On the right of a robot's wrist, one part must support the moving wrist in its fork and also carry a small drive shaft through the same axis.

Distances are along that axis, outward from the wrist's middle.
- Wrist body: seat at 36, bore 40, recess 64 across, six M4 threads on a 52 circle.
- Fork: inner face at 47. The support bearing, 30 × 42 × 7, lies at 47 to 54; its inner ring belongs on this part.
- Drive shaft: 10 mm, in two bearings 10 × 22 × 6, at 28 to 34 and 49 to 55. They take thrust, one each way.
- Inside the wrist is gear grease. Outside runs a belt that must stay dry.

The support bearing carries about 200 N, and three times that in jerks. The part enters through a 63 mm hole in the fork. Annual need: 300.

Two bearing fits lie one inside the other: a 30 mm seat outside and a 22 mm bore inside, with only 4 mm of wall. Steel C45 keeps that ring stiff under a pressed bearing. Everything is round about one axis, so the hub is turned from bar, and the 30 mm seat is ground.

The flange is 62 across, which passes the 63 mm hole. It is 5 thick, so M4 heads end at 36 + 5 + 4 = 45, 2 mm short of the fork. A 33 mm shoulder stops the support bearing at 47.

Each end has a 22 mm bore, 6 deep, for a shaft bearing. The shoulders behind them face opposite ways, so each takes thrust in one direction. Between them an 8 mm long seat, 19 across, holds a 10 × 19 × 7 lip seal that keeps grease off the belt. An O-ring groove on the 40 mm spigot closes the other path.

The part in CadQuery (millimetres):

```python
"""Wrist hub."""

import cadquery as cq

LEAD = 0.5
PLAY = 0.04
TIGHT = 0.015
CLEARANCE = {3: 3.4, 4: 4.5, 5: 5.5, 6: 6.6, 8: 9, 10: 11, 16: 18}

CORD_GROOVE = (2.7, 1.6)
O_RINGS = {"main case": 189, "main carrier": 152, "elbow case": 131, "elbow carrier": 94, "tube": 41, "motor": 91,
           "roll motor": 46, "gear case": 61, "J4 reducer": 103, "J4 output": 80, "hub": 37, "J6 reducer": 49}  # bores

HUB_SEAT_Y = -36
HUB_SCREWS = (52, 6, 30)  # circle, count, start angle
MITRE_BACK = 28
CROSS_SEAL = (10, 19, 7)  # between the drive shaft's bearings, its lip toward the gears inside the wrist: it keeps their grease off the belt
# steps are (diameter, length) from z upward
OUTSIDE = [(40 - PLAY, 8), (62, 5), (33, 6), (30 + TIGHT, 8)]
INSIDE = [(22, 6), (CROSS_SEAL[1], CROSS_SEAL[2] + 1), (16, 5), (19, 2), (22, 6)]


def contour(steps, z, inward=False, edge=LEAD):
    """The (radius, z) line of a row of steps, with each outside corner chamfered."""
    line, way = [], 1 if inward else -1
    for k, (d, length) in enumerate(steps):
        near = [steps[n][0] if 0 <= n < len(steps) else d + 20 * way for n in (k - 1, k + 1)]
        low, high = [min(edge, length / 5) if (other - d) * way > 3 * edge else 0 for other in near]
        if low:
            line.append((d / 2 + way * low, z))
        line += [(d / 2, z + low), (d / 2, z + length - high)]
        if high:
            line.append((d / 2 + way * high, z + length))
        z += length
    return line


# The turned body
hub = (
    cq.Workplane("XZ")
    .polyline(contour(OUTSIDE, MITRE_BACK) + contour(INSIDE, MITRE_BACK, inward=True)[::-1])
    .close()
    .revolve(360, (0, 0), (0, 1))
)

# O-ring groove
widest = max(d for d, _ in OUTSIDE)
groove = (
    cq.Workplane("XY", origin=(0, 0, MITRE_BACK + 2.5))
    .circle(widest / 2)
    .circle(O_RINGS["hub"] / 2)
    .extrude(CORD_GROOVE[0])
)
hub = hub.cut(groove)

# Screw holes through the flange
circle, count, start = HUB_SCREWS
screws = (
    cq.Workplane("XY", origin=(0, 0, 5 - HUB_SEAT_Y))
    .polarArray(circle / 2, start, 360, count)
    .circle(CLEARANCE[4] / 2)
    .extrude(-5)
)
hub = hub.cut(screws)

result = hub
```
